House a drone camera's electronics, keep rain out and shed 7 W; 100 a year.

Origin on the tilt axis, mid-width; x across, z up. The joints' faces lie at x ±46. At +46: an 11 mm shaft head and M2 screws on radius 9, at 45°, 160° and 290° from aft toward up. At -46: a 23 mm pilot and M2 screws 14 fore and aft, threaded into your part.

A window frame, 92 by 48 with 5 mm corners, closes the front. Its foam is 1.5 thick and ends 28.5 ahead of the axis; your rim is to squeeze it to 1. Its 4.8 posts at (±40.5, ±18.5) reach the modules' mounting plane, 27 behind the axis, and take 2.2 mm screws from behind.

The modules need M2 screws from behind at (-23, -4), (-5, -4), (13, -1), (31, -1), (-34.5, 14), (-27.5, 14), (-19, 18.5) and (3, 18.5).

Heat and weight settle this case: one thin tub of 6061, milled from bar and anodised. The modules stand directly on its back, so all five walls cool them. 7 W over about 0.02 m² is 350 W/m²; the temperature is to be measured.

The walls are 1.2 and the back 1.6, with four ribs outside. The pocket is 56 deep, so its corners have a radius of 8.2, which a stout 16 mm cutter can follow. That radius also leaves just under 0.3 round the frame's posts, and so the corners centre the frame.

A wall of 1.2 holds only three turns of an M2 thread. On the side where the joint screws into the case, a rib 2 high makes it 3.2, or eight turns. The opposite wall needs only clearance holes, since those screws go outward into the joint.

The model, in CadQuery:

```python
"""Camera case."""

import math
import cadquery as cq

SIDES = (-1, 1)
M2_CLEAR = 2.3
TAPPING_CLEAR = 2.5
BELL_SCREW_R = 9
BELL_ANGLES = (45, 160, 290)
SHAFT_HEAD = (11, 1.5)
CAMERA_W, CAMERA_H, CAMERA_FRONT, CAMERA_REAR, CAMERA_R = 92, 48, -33, 27, 5  # front and rear balance about the tilt axis
TILT_X = CAMERA_W / 2  # the tilt bell's face
CAMERA_WALL = 1.2
POCKET_R = 8.2
TRUNNION_RIB = (5, 2)
BEZEL_T = 3
THERMAL_AT, ZOOM_AT, LASER_AT, PROCESSOR_AT = (-14, -4), (22, -1), (-31, 14), (-8, 18.5)  # x, z
CORE_SCREWS = {THERMAL_AT: 9, ZOOM_AT: 9, LASER_AT: 3.5, PROCESSOR_AT: 11}  # half the distance between each module's two screws
GASKET_GAP = 1
BACK_RIBS, RIB_W = (-13.5, -8.5, 4, 9), 1.6
BACK_T = 1.6
BACK_RIB = 2
BACK_SCREW = (40.5, 18.5)
TRUNNION_PILOT = 23
TRUNNION_SCREW = 14


def polar(r, angle):
    return r * math.cos(math.radians(angle)), r * math.sin(math.radians(angle))


def pad(width, length, r, z0, z1):
    """A rectangle with round corners, from z0 to z1 ahead of the tilt axis."""
    face = cq.Sketch().rect(width, length).vertices().fillet(r)
    return cq.Workplane("XZ", origin=(0, -z0, 0)).placeSketch(face).extrude(z1 - z0)


BELL_HOLES = [polar(BELL_SCREW_R, angle) for angle in BELL_ANGLES]
CORE_HOLES = [(x + side * half, z) for (x, z), half in CORE_SCREWS.items() for side in SIDES]
TRUNNION_HOLES = [(-TRUNNION_SCREW, 0), (TRUNNION_SCREW, 0)]
CASE_RIM = -CAMERA_FRONT - BEZEL_T - GASKET_GAP  # ahead of the tilt axis


def make_camera_case():
    """One piece of aluminium: the sensors and the processor stand on its ribbed back, and all five walls shed their 7 W."""
    side, (width, high), back = CAMERA_W / 2, TRUNNION_RIB, -CAMERA_REAR - BACK_T
    wall, foot = CAMERA_WALL - side, width / 2 + math.sqrt(high * (2 * POCKET_R - high))

    case = pad(CAMERA_W, CAMERA_H, CAMERA_R, back, CASE_RIM)
    back_ribs = (
        cq.Workplane("XZ", origin=(0, -back, 0))
        .pushPoints([(0, z) for z in BACK_RIBS])
        .rect(CAMERA_W, RIB_W)
        .extrude(-BACK_RIB)
    )

    # a rib takes the trunnion's screws
    trunnion_rib = (
        cq.Workplane("XZ", origin=(0, CAMERA_REAR, 0))
        .moveTo(wall, foot)
        .radiusArc((wall + high, width / 2), -POCKET_R)
        .lineTo(wall + high, -width / 2)
        .radiusArc((wall, -foot), -POCKET_R)
        .close()
        .extrude(CAMERA_REAR + CASE_RIM)
    )
    pocket = pad(
        CAMERA_W - 2 * CAMERA_WALL, CAMERA_H - 2 * CAMERA_WALL, POCKET_R, -CAMERA_REAR, CASE_RIM
    ).cut(trunnion_rib)

    # Pilot and screw holes for the tilt joint's bell
    bell_seat = (
        cq.Workplane("YZ", origin=(TILT_X, 0, 0))
        .circle((SHAFT_HEAD[0] + 0.1) / 2)
        .pushPoints(BELL_HOLES)
        .circle(M2_CLEAR / 2)
        .extrude(-CAMERA_WALL)
    )
    trunnion_seat = (
        cq.Workplane("YZ", origin=(-side, 0, 0))
        .circle((TRUNNION_PILOT + 0.1) / 2)
        .pushPoints(TRUNNION_HOLES)
        .circle(2 / 2)
        .extrude(CAMERA_WALL + high)
    )
    back_holes = (
        cq.Workplane("XZ", origin=(0, -back, 0))
        .pushPoints(CORE_HOLES)
        .circle(M2_CLEAR / 2)
        .rarray(2 * BACK_SCREW[0], 2 * BACK_SCREW[1], 2, 2)
        .circle(TAPPING_CLEAR / 2)
        .extrude(BACK_T)
    )
    return case.union(back_ribs).cut(pocket).cut(bell_seat).cut(trunnion_seat).cut(back_holes)


result = make_camera_case()
```
